A ring of 316L tube, 8 mm outside with a 1 mm wall, bubbles air into the culture of a 4 L bench bioreactor, and each of its two open ends must be closed for good: 600 closures a year for 300 bioreactors. The tube is cut square and runs straight for its last 12 mm, and 13 mm is free beyond each cut before closures as wide as the tube would meet. The closure holds up to 0.5 bar gauge and meets culture, detergent, 70% ethanol and steam at 121 °C; the inside of the ring can only be flushed, so nothing there may trap culture, and our small shop has no moulds or dies.

At 0.5 bar the air pushes on the 6 mm bore with 0.05 x 28 = 1.4 N, so cleaning decides the shape and strength does not. I turn the cap from 316L bar, the tube's own steel, and TIG weld it on.

Its head is 8 mm across, flush with the tube, and 4 mm long. A 5.8 mm spigot enters the 6 mm bore with 0.1 mm of play a side, which centres the cap for the welder. The spigot is only 0.8 mm long, less than the tube's 1 mm wall, so the weld can fuse it. A longer one would leave a narrow slit inside the ring that flushing could not clean.

The outer end is flat, with a 0.5 mm chamfer so that no sharp edge meets the hands that wash it. Electropolishing follows the welding, because the weld leaves scale and tint. It does not reach the inside of the ring, so argon must flow through the ring while I weld, to keep the weld's root smooth and free of scale.

The model, in build123d:

```python
"""Sparger cap."""

from build123d import *

UP = (Align.CENTER, Align.CENTER, Align.MIN)
DOWN = (Align.CENTER, Align.CENTER, Align.MAX)
EDGE = 0.5
PLAY = 0.1  # of a spigot in its bore
PIPE_D = 8
PIPE_WALL = 1
RING_CAP_H = 4
RING_CAP_SPIGOT = 0.8  # so short that the weld fuses it


def rims(builder, diameter):
    """The circular edges of that diameter, lowest first."""
    return sorted((e for e in builder.edges().filter_by(GeomType.CIRCLE) if abs(2 * e.radius - diameter) < 1e-6), key=lambda e: e.arc_center.Z)


with BuildPart() as cap:
    Cylinder(PIPE_D / 2, RING_CAP_H, align=UP)
    chamfer(rims(cap, PIPE_D)[-1], EDGE)
    Cylinder(PIPE_D / 2 - PIPE_WALL - PLAY, RING_CAP_SPIGOT, align=DOWN)

result = cap.part
```
